Design the housing that holds a spherical roller bearing, 240 mm outside and 60 mm wide, at either end of a wine press drum; 40 a year. Datum is the bearing's centre, with "out" away from the drum.

The frame's pad lies 140 mm below, between kerbs 460.2 mm apart and 4 mm high, with M20 threads 195 mm to each side, 26 mm in and 32 mm out. A cover of 292 mm diameter closes the outer face, 62 mm out, with six M10 screws on a 266 mm circle; its spigot reaches in to 35 mm. A shaft seal 210 mm outside and 15 mm wide sits on the drum's side. At one end of the drum the bearing must float 5 mm each way; at the other, 5 mm rings locate it.

The load is up to 140 kN down, or 114 kN down with 53 kN sideways. The bearing needs grease, and the housing must be lifted by crane. Wash water reaches it.

One casting serves both ends: the 240 mm seat starts 35 mm inboard of the centre, which leaves the 60 mm bearing 5 mm of float each way, or room for the rings.

Ductile iron is cast from a foam pattern, so the shape needs no draft and no core box, which suits 40 a year. The foot is milled, then the faces and seats are turned. Paint protects the rest.

The barrel is 296 mm across, which leaves 28 mm of wall for the M10 threads. Under the bearing 20 mm remains. The foot is 35 mm thick and 460 mm wide, to fit between the kerbs, which take the side load. Tipping is 53 × 140 = 7,400 kN·mm against 114 × 230 = 26,200, so the foot never lifts. Ribs 14 mm thick brace the barrel to the foot.

A boss on top takes a G1/8 grease nipple, drilled through to the bearing, and an M12 eye bolt. The eye bolt's thread is 20.5 mm long: in a hole 18 mm deep, the collar would stand 2.5 mm off the boss and a slanting pull would bend the shank. So this hole is drilled 26 mm deep and tapped 22 mm, which leaves 8 mm above the bearing's seat, and 5 mm under the drill's point.

The part in FreeCAD (millimetres):

```python
"""Bearing housing. Plummer block: z out along the shaft from the bearing's middle, x up. Seat 240 H7, seal seat 210 H8."""

from math import cos, radians, sin, sqrt
import FreeCAD as App
import Part
from FreeCAD import Vector

AXIS_Z = 1612
HUB_D = 180
BEARING_D = 240
HOUSING_BACK = -55
HOUSING_FRONT = 62
HOUSING_R = 148
SEAT_HALF = 35
LIP_SEAL_W = 15
HOUSING_BOLTS = [(s, y) for s in (-26, 32) for y in (-195, 195)]
HOUSING_FOOT = 35
PAD_T = 16
COVER_SCREW_R = 133
HOUSING_FOOT_HALF = 230
HOUSING_TOP = 154
HOUSING_RIB_T = 14
FRAME_TOP = 1456
G_EIGHTH = 9.73
CENTRE_H = AXIS_Z - FRAME_TOP - PAD_T
X = Vector(1, 0, 0)
Z = Vector(0, 0, 1)


def drill(places, way, d, depth):
    """A hole down from each place, against way."""
    return [Part.makeCylinder(d / 2, depth, place, way * -1) for place in places]


def turn(profile):
    """A round body about z from (radius, z) points."""
    points = [Vector(r, 0, z) for r, z in profile]
    return Part.Face(Part.makePolygon(points + points[:1])).revolve(Vector(0, 0, 0), Z, 360)


def polar(r, angle):
    return r * cos(radians(angle)), r * sin(radians(angle))


COVER_SCREWS = [polar(COVER_SCREW_R, 30 + 60 * k) for k in range(6)]
SEAT_R, SEAL_R = BEARING_D / 2, HUB_D / 2 + LIP_SEAL_W
HOUSING_BORE = [(SEAL_R + 0.7, HOUSING_BACK), (SEAL_R, HOUSING_BACK + 2), (SEAL_R, -SEAT_HALF), (SEAT_R, -SEAT_HALF), (SEAT_R, HOUSING_FRONT - 2), (SEAT_R + 2, HOUSING_FRONT)]


def housing_casting():
    """Barrel, foot, two ribs and the boss on top, before any bore."""
    foot, middle = HOUSING_FOOT - CENTRE_H, (HOUSING_BOLTS[0][0] + HOUSING_BOLTS[-1][0]) / 2
    length = HOUSING_FRONT - HOUSING_BACK

    # barrel and foot, with a fillet between them on each side
    r = 25
    centre = Vector(foot + r, sqrt((HOUSING_R + r) ** 2 - (foot + r) ** 2), 0)
    outward = Vector(centre).normalize()
    on_foot = centre - X * r
    on_barrel = outward * HOUSING_R
    between = centre - (X + outward).normalize() * r

    def at(x, y):
        return Vector(x, y, HOUSING_BACK)

    def line(a, b):
        return Part.LineSegment(a, b).toShape()

    def arc(a, b, c):
        return Part.Arc(a, b, c).toShape()

    profile = Part.Wire([
        line(at(-CENTRE_H, -HOUSING_FOOT_HALF), at(foot, -HOUSING_FOOT_HALF)),
        line(at(foot, -HOUSING_FOOT_HALF), at(foot, -on_foot.y)),
        arc(at(foot, -on_foot.y), at(between.x, -between.y), at(on_barrel.x, -on_barrel.y)),
        arc(at(on_barrel.x, -on_barrel.y), at(HOUSING_R, 0), at(on_barrel.x, on_barrel.y)),
        arc(at(on_barrel.x, on_barrel.y), at(between.x, between.y), at(foot, on_foot.y)),
        line(at(foot, on_foot.y), at(foot, HOUSING_FOOT_HALF)),
        line(at(foot, HOUSING_FOOT_HALF), at(-CENTRE_H, HOUSING_FOOT_HALF)),
        line(at(-CENTRE_H, HOUSING_FOOT_HALF), at(-CENTRE_H, -HOUSING_FOOT_HALF)),
    ])
    body = Part.Face(profile).extrude(Z * length)

    boss = Part.makeBox(20, 40, length, Vector(HOUSING_TOP - 20, -20, HOUSING_BACK))
    boss = boss.makeFillet(3, [e for e in boss.Edges if abs(e.Length - length) < 0.01])

    rib = [(foot, HOUSING_FOOT_HALF - 10), (70, HOUSING_R - 25), (70, 25 - HOUSING_R), (foot, 10 - HOUSING_FOOT_HALF)]
    corners = [Vector(x, y, middle - HOUSING_RIB_T / 2) for x, y in rib]
    ribs = Part.Face(Part.makePolygon(corners + corners[:1])).extrude(Z * HOUSING_RIB_T)

    return body.fuse(boss).removeSplitter().fuse(ribs).removeSplitter()


holes = [turn([(0, HOUSING_BACK), *HOUSING_BORE, (0, HOUSING_FRONT)])]
holes += drill([Vector(HOUSING_FOOT - CENTRE_H, y, s) for s, y in HOUSING_BOLTS], X, 22, HOUSING_FOOT)
holes += drill([Vector(x, y, HOUSING_FRONT) for x, y in COVER_SCREWS], Z, 10, 24)  # M10
holes += drill([Vector(HOUSING_TOP, 0, 0)], X, 5, HOUSING_TOP - SEAT_R + 2)  # to the bearing's grease groove
holes += drill([Vector(HOUSING_TOP, 0, 0)], X, G_EIGHTH, 10)  # G1/8
holes += drill([Vector(HOUSING_TOP, 0, SEAT_HALF)], X, 12, 26)  # M12, tapped 22 deep, for an eye bolt

part = housing_casting()
for hole in holes:
    part = part.cut(hole)

result = part.removeSplitter()
Part.show(result)
```
